The rotor of a four-pole, 1.1 kW induction motor needs its conductors: bars through the laminated core, joined at both ends.

The core is 100 mm long and 79.4 mm across when finished, and its slots will be stamped to your bars. Keep the bars outside radius 23, where the core grips the shaft. Full load drives about 3,200 A, summed over all bars, and 1,190 W crosses the air gap. Slip must stay within 10%. The stator has 36 slots, and torque ripple should be low.

Beyond each end of the core you have 25 mm of length, inside the 80 mm stator bore and outside a 34 mm shaft collar. The air there is shut in and must be kept moving over the hot coil ends. The rotor is balanced afterwards, so leave metal for that. Our foundries melt general casting alloys. 30,000 a year.

Casting bars and rings in one shot through the stack avoids every joint, so I use die-cast A380 and make up for its poor conductivity, about 23% of copper's, with section.

There are 28 bars of 45 mm², tapering from a 4.3 mm round top to a 1.4 mm foot at radius 23.3. At 115 A a bar, bars and rings lose some 72 W cold and nearly 90 W hot, or about 7% slip. Bars of 30 mm² would push it past 10%. The bars end 0.45 mm under the core's finished surface, so the slots are shut and hold the melt. A skew of 10°, one stator slot, evens the torque.

The end rings are 8 mm thick, from radius 18.5 to 39.4, which clears the collar by 1.5 mm and leaves metal to drill for balance. Seven drafted blades on each ring, 10 mm long, stir the air.

The part in CadQuery (millimetres):

```python
"""Cage."""

import cadquery as cq

CORE_L = 100
SLOTS = 36
BARS = 28
SKEW = 360 / SLOTS
BAR_TOP, BAR_FOOT = (37.1, 2.15), (24, 0.7)  # place and radius of a bar's two round edges
RING_R0, RING_R1, RING_T = 18.5, 39.4, 8
STIRRERS, STIRRER, STIRRER_L, STIRRER_DRAFT = 7, (12, 3), 10, 2.5


def bars():
    """The rotor's shut slots, skewed by one stator slot."""
    (x0, r0), (x1, r1) = BAR_FOOT, BAR_TOP
    bar = (
        cq.Workplane("XY")
        .moveTo(x0, -r0)
        .lineTo(x1, -r1)
        .threePointArc((x1 + r1, 0), (x1, r1))
        .lineTo(x0, r0)
        .threePointArc((x0 - r0, 0), (x0, -r0))
        .close()
        .twistExtrude(CORE_L, SKEW)
    )
    return cq.Workplane("XY").newObject(
        [bar.rotate((0, 0, 0), (0, 0, 1), i * 360 / BARS).val() for i in range(BARS)]
    )


def end_rings():
    """The cage's two rings, with blades that stir the air. Each rotor is balanced by drilling into them."""
    ring = (
        cq.Workplane("XZ")
        .polyline([(RING_R0, 0), (RING_R1, 0), (RING_R1 - 0.3, RING_T), (RING_R0 + 0.6, RING_T)])
        .close()
        .revolve(360, (0, 0, 0), (0, 1, 0))
    )
    section = (
        cq.Sketch()
        .parray((RING_R0 + RING_R1) / 2, 0, 360, STIRRERS)
        .rect(*STIRRER)
        .reset()
        .vertices()
        .fillet(1)
        .reset()
    )
    stirrers = (
        cq.Workplane("XY", origin=(0, 0, RING_T))
        .placeSketch(section)
        .extrude(STIRRER_L, taper=STIRRER_DRAFT)
    )
    ring = ring.union(stirrers)
    return ring.translate((0, 0, CORE_L)), ring.rotate((0, 0, 0), (1, 0, 0), 180)


top, bottom = end_rings()
cage = top.union(bars()).union(bottom)

result = cage
```
